One corner post of a compressor cabinet also lets in the mains cable. From its outer bottom corner, the roof's lip lies 1,145 mm up, and on both outer faces an opening starts 125 mm along: a lift-off panel 30 mm deep closes it against a foam seal 12 mm wide and 2 mm thick when pressed, and above that comes a fixed panel with M6 screws 18 mm behind the face, at heights of 1,025 and 1,115 mm. M6 screws hold the post to the floor 65 mm along each face and 18 mm in, and to the roof above the left-hand one; the 31 mm cable passes the near face 90 mm along and 52 mm up, in a grommet for a 46 mm hole with a 56 mm rim. Six posts share a roof, cooler and fan of about 100 kg, in a dusty shop, and 200 of this one are needed yearly.

This post is a frame for two openings more than a column. Even if only the four corner posts carried the roof, each would take 250 N, and more than 400 mm² of steel beside the cable hole keeps that below 1 MPa. So 1.5 mm DC01 is enough, laser-cut, bent and powder-coated.

Two outer faces of 125 mm form the corner. Each turns in 32 mm and ends in a lip 15 mm wide. The depth is that of the panel plus its pressed seal, and the lip is wide enough for the 12 mm strip. These folds also stiffen the thin sheet.

Tabs 44 mm wide turn in at foot and head, with 6.6 mm holes for the screws. The inward returns have 8.7 mm holes for press-in M6 nuts, which hold the fixed panels.

The cable hole is 46 mm wide. The rim of its grommet ends about 4 mm short of the nearest bend, so it lies flat.

The model, in CadQuery:

```python
"""Entry post."""

import cadquery as cq

FLOOR_Z = 220
EAVE_Z = 1365
SHEET_T = 1.5
POST_W = 125
POST_H = EAVE_Z - FLOOR_Z
WALL_D, POST_D, REBATE, SCREW_IN, TAB_W, TAB_AT = 30, 32, 15, 18, 44, 65
HEADER_SCREW_Z = (1245, 1335)
CABLE_HOLE, CABLE_HOLE_AT = 46, (90, 52)
CLEAR = {4: 4.5, 5: 5.5, 6: 6.6, 8: 9, 10: 11, 12: 13.5, 16: 17.5}
CLINCH_HOLE = 8.7
Z = cq.Vector(0, 0, 1)


def bend_radius(t):
    return t if t < 6 else 1.25 * t


def folded(line, t):
    """Section of a sheet folded along a line, with the metal on its left."""
    near = [cq.Vector(*p) for p in line]
    left = [Z.cross((b - a).normalized()) for a, b in zip(near, near[1:])]
    far = [p + (m + n) * (t / (1 + m.dot(n))) for p, m, n in zip(near, [left[0], *left], [*left, left[-1]])]
    section = cq.Sketch().polygon([*near, *far[::-1], near[0]])
    for a, b, m, n in zip(near[1:], far[1:], left, left[1:]):
        outer, inner = (a, b) if m.cross(n).z > 0 else (b, a)
        for corner, radius in ((inner, bend_radius(t)), (outer, bend_radius(t) + t)):
            nearest = cq.selectors.NearestToPointSelector(corner.toTuple())
            section = section.reset().vertices(nearest).fillet(radius)
    return section.reset()


def relief(t):
    """How far a bend reaches from its corner, with 0.5 mm to spare."""
    return bend_radius(t) + t + 0.5


def make_corner_post():
    half = [(POST_D, POST_W + REBATE), (POST_D, POST_W), (0, POST_W)]
    profile = folded([*half, (0, 0), *((y, x) for x, y in half[::-1])], SHEET_T)
    post = cq.Workplane("XY").placeSketch(profile).extrude(POST_H)

    # The tabs at a post's foot and head, with x along the post's outside and y inward.
    notch = cq.Workplane("XY").box(TAB_W + 4, SHEET_T, 2 * relief(SHEET_T) + 2, centered=(True, False, True))
    notches = notch.union(notch.translate((0, 0, POST_H)))
    tab_line = [(WALL_D - 2, POST_H), (0, POST_H), (0, 0), (WALL_D - 2, 0)]
    tabs = (
        cq.Workplane("YZ")
        .placeSketch(folded(tab_line, SHEET_T))
        .extrude(TAB_W / 2, both=True)
        .cut(cq.Workplane("XY").center(0, SCREW_IN).circle(CLEAR[6] / 2).extrude(POST_H))
    )
    for turn, place in ((0, (TAB_AT, 0, 0)), (-90, (0, TAB_AT, 0))):
        post = post.cut(notches.rotate((0, 0, 0), (0, 0, 1), turn).translate(place))
        post = post.union(tabs.rotate((0, 0, 0), (0, 0, 1), turn).translate(place))

    screws = [(SCREW_IN, z - FLOOR_Z) for z in HEADER_SCREW_Z]
    for plane, origin in (("YZ", (POST_W, 0, 0)), ("XZ", (0, POST_W, 0))):
        post = post.cut(
            cq.Workplane(plane, origin=origin).pushPoints(screws).circle(CLINCH_HOLE / 2).extrude(8, both=True)
        )
    return post


post = make_corner_post()
cable_hole = cq.Workplane("XZ").center(*CABLE_HOLE_AT).circle(CABLE_HOLE / 2).extrude(8, both=True)

result = post.cut(cable_hole)
```
